- Closes the rear end of a servo motor on a robot that works in cement and feed dust.
- Motor end face: 180 mm square, its corners cut to 192 across the diagonal flats, with an opening 144 across in the middle. The shaft ends 3 mm below the face.
- Four M5 threads, 14 deep, on a 176 mm circle at 45° to the sides.
- A rubber gasket, 1.5 thick, lies between and should be squeezed to about 1.25.
- No load but the gasket's pressure and the odd knock.
- It must come off for work on the brake and resolver.
- 1,200 a year.

A flat lid is enough, because the shaft stays below the motor's face. I cut it by laser from 8 mm aluminium plate. The outline follows the motor's own section, 180 square and 192 across the cut corners, so no rim stands out to gather dust.

The four screws sit about 124 mm apart along each side. The plate has to press the gasket over that length without bowing, which is why it is thicker than a mere dust lid. Each screw has a seat 10 across and 4 deep, milled after cutting. That leaves 4 mm of metal under the head, and an M5 × 16 screw still enters the motor by almost 11 mm. The holes are 5.5 mm.

A shallow recess, 80 across and 1 deep, marks the middle of the outer face. The plate is powder coated white.

CAD program (build123d, mm):

```python
"""Motor cover."""

import math
from collections import namedtuple
from build123d import *

Cut = namedtuple("Cut", "kind up places d depth cored", defaults=[0])


def polar(radius, angle):
    return radius * math.cos(math.radians(angle)), radius * math.sin(math.radians(angle))


def ring(circle, count, first=0, centre=(0, 0)):
    return [(centre[0] + u, centre[1] + v) for u, v in (polar(circle / 2, first + 360 * k / count) for k in range(count))]


def corners(u, v):
    return [(u, v), (-u, v), (-u, -v), (u, -v)]


def at_z(z, points):
    return [(x, y, z) for x, y in points]


ORIGIN = (0, 0)
DRAFT = 1.5
LEAD_IN = 0.8
PITCH = {3: 0.5, 4: 0.7, 5: 0.8, 6: 1, 8: 1.25, 10: 1.5, 12: 1.75, 16: 2, 20: 2.5, 24: 3}
CLEAR = {3: 3.4, 4: 4.5, 5: 5.5, 6: 6.6, 8: 9, 10: 11, 12: 13.5, 16: 17.5, 20: 22, 24: 26}
TAP_DRILL = {3: 2.5, 4: 3.3, 5: 4.2, 6: 5, 8: 6.8, 10: 8.5, 12: 10.2, 16: 14, 20: 17.5, 24: 21}
WAYS = {"+X": (1, 0, 0), "-X": (-1, 0, 0), "+Y": (0, 1, 0), "-Y": (0, -1, 0), "+Z": (0, 0, 1), "-Z": (0, 0, -1)}
COUNTERSINK = 22.8
O_RING_LEAD_ANGLE = 30
Motor = namedtuple("Motor", "square flats length flange spigot circle screw shaft shaft_length key bearing plug")
WAIST_MOTOR = Motor(180, 192, 215, 18, 130, 215, 12, 35, 66, (10, 8, 20), (40, 68, 15), 23)
MOTOR_COVER_T = 8
RIGHT_CHEEK = -120
LEFT_CHEEK = 180
Stop = namedtuple("Stop", "seat angle dampers lug")
STOPS = {"axis 2 front": Stop((398, 580), 90, (-37, 37), (-80, 80)), "axis 2 rear": Stop((63, 850), 32, (-69,), (RIGHT_CHEEK, -32)),
         "axis 3 up": Stop((135, 551), 105, (140,), (105, LEFT_CHEEK)), "axis 3 down": Stop((290, 572), 20, (140,), (105, LEFT_CHEEK))}
WAYS |= {name: (polar(1, stop.angle)[0], 0, polar(1, stop.angle)[1]) for name, stop in STOPS.items()}


def outline(points):
    """A closed outline through (u, v) corners; a third figure rounds that corner."""
    bends = []
    for before, (u, v, *radius), after in zip([points[-1], *points], points, [*points[1:], points[0]]):
        corner = Vector(u, v)
        back, ahead = (Vector(*before[:2]) - corner).normalized(), (Vector(*after[:2]) - corner).normalized()
        if radius and radius[0]:
            half = math.acos(back.dot(ahead)) / 2
            leg, rise = radius[0] / math.tan(half), radius[0] / math.sin(half) - radius[0]
            bends.append([corner + back * leg, corner + (back + ahead).normalized() * rise, corner + ahead * leg])
        else:
            bends.append([corner])
    return joined(bends)


def wrapped(circles):
    """The outline that runs anticlockwise round (u, v, radius) circles; a negative radius is a hollow."""
    normals = [math.atan2(b[1] - a[1], b[0] - a[0]) - math.acos((a[2] - b[2]) / math.dist(a[:2], b[:2])) for a, b in zip(circles, [*circles[1:], circles[0]])]
    bends = []
    for (u, v, radius), start, end in zip(circles, [normals[-1], *normals], normals):
        turn = (end - start) % math.tau if radius > 0 else -((start - end) % math.tau)
        bends.append([Vector(u + radius * math.cos(start + turn * f), v + radius * math.sin(start + turn * f)) for f in (0, 0.5, 1)])
    return joined(bends)


def joined(bends):
    with BuildSketch() as sketch:
        with BuildLine():
            for bend, following in zip(bends, [*bends[1:], bends[0]]):
                if len(bend) == 3:
                    ThreePointArc(*bend)
                if (following[0] - bend[-1]).length > 1e-6:
                    Line(bend[-1], following[0])
        make_face()
    return sketch.sketch


def panel(u0, u1, v0, v1, radius=0):
    return outline([(u0, v0, radius), (u1, v0, radius), (u1, v1, radius), (u0, v1, radius)])


def centred(size, radius=0, centre=ORIGIN):
    return panel(centre[0] - size[0] / 2, centre[0] + size[0] / 2, centre[1] - size[1] / 2, centre[1] + size[1] / 2, radius)


def oblong(ends, width):
    return wrapped([(*end, width / 2) for end in ends])


def drafted(sketch, z0, z1, edge=0, draft=DRAFT):
    """A plan outline drawn from z0 to z1 with foundry draft, its far edge rounded."""
    with BuildPart() as part:
        extrude(sketch, abs(z1 - z0), dir=(0, 0, 1), taper=draft)
        if edge:
            fillet(part.edges().group_by(Axis.Z)[-1], edge)
    return Pos(0, 0, z0) * (part.part if z1 > z0 else part.part.mirror(Plane.XY))


def spun(points):
    """The solid of a half section given as (radius, z) corners."""
    with BuildPart() as part:
        revolve(Plane.XZ * outline(points), Axis.Z)
    return part.part


def drill_point(d):
    return d / 2 / math.tan(math.radians(59))


def pilot(cut):
    """Diameter and depth of the drill that goes before a tap or a reamer."""
    if cut.kind == "ream":
        return cut.d - 0.3 if cut.d < 13 else round(cut.d) - 0.5, cut.depth + 0.6
    return TAP_DRILL[cut.d], cut.depth + (3 if cut.kind == "tap" else 4) * PITCH[cut.d]


def thread_depth(cut):
    return cut.depth + (2 * PITCH[cut.d] if cut.kind == "tap through" else 0)


def cutter(cut):
    """What one feature takes away, with its mouth at the origin."""
    if cut.kind == "pad":
        return drafted(centred(cut.d), 0, cut.depth + 1, draft=0)
    if cut.kind == "slot":
        return drafted(oblong([(0, side * (cut.d[0] - cut.d[1]) / 2) for side in (1, -1)], cut.d[1]), 0, -cut.depth, draft=0)
    r, depth = cut.d / 2, cut.depth
    if cut.kind == "face":
        return spun([(0, 0), (r, 0), (r, depth + 1), (0, depth + 1)])
    if cut.kind == "seat":
        return spun([(0, 0), (0, -depth), (r, -depth), (r, -LEAD_IN), (r + LEAD_IN, 0)])
    if cut.kind == "lead-in":
        slope = math.tan(math.radians(O_RING_LEAD_ANGLE))
        return spun([(0, 0), (0, -depth - 1), (r - slope, -depth - 1), (r + depth * slope, 0)])
    if cut.kind == "groove":
        return spun([(cut.cored / 2, 0), (cut.cored / 2, -depth), (r, -depth), (r, 0)])
    if cut.kind == "countersunk":
        return spun([(0, 0), (0, -depth), (r, -depth), (r, r - COUNTERSINK / 2), (COUNTERSINK / 2, 0)])
    if cut.kind in ("bore", "spot", "drill"):
        return spun([(0, 0), (0, -depth - drill_point(cut.d) * (cut.kind == "drill")), (r, -depth), (r, 0)])
    (d, deep), depth = pilot(cut), thread_depth(cut)
    return spun([(0, 0), (0, -deep - drill_point(d)), (d / 2, -deep), (d / 2, -depth), (r, -depth), (r, 0)])


def facing(place, up):
    """The place with its z along up."""
    return Plane(place, x_dir=(0, 1, 0) if up in ("+X", "-X", *STOPS) else (1, 0, 0), z_dir=WAYS[up]).location


def machine(cuts):
    """Takes a table of machined features out of the part that is being built."""
    for faces in (True, False):
        tools = [facing(place, cut.up) * cutter(cut) for cut in cuts.values() if (cut.kind == "face") == faces for place in cut.places]
        if tools:
            add(tools, mode=Mode.SUBTRACT)


def motor_section(motor):
    half, cut = motor.square / 2, motor.flats / math.sqrt(2) - motor.square / 2
    return outline([(*point, 8) for (u, v), (p, q), swap in zip(corners(half, cut), corners(cut, half), (1, -1, 1, -1)) for point in [(u, v), (p, q)][::swap]])


def cover_screws(motor):
    return ring(motor.flats - 16, 4, 45)


def motor_cover_cuts(motor):
    return {"screw seats": Cut("spot", "+Z", at_z(MOTOR_COVER_T, cover_screws(motor)), 10, 4),
            "centre recess": Cut("bore", "+Z", at_z(MOTOR_COVER_T, [ORIGIN]), motor.square / 2 - 10, 1),
            "screw holes": Cut("drill", "+Z", at_z(MOTOR_COVER_T - 4, cover_screws(motor)), CLEAR[5], MOTOR_COVER_T - 3.5)}


flat = motor_section(WAIST_MOTOR)
thickness = MOTOR_COVER_T
cuts = motor_cover_cuts(WAIST_MOTOR)

with BuildPart() as part:
    extrude(flat, thickness, dir=(0, 0, 1))
    machine(cuts or {})

result = part.part
```
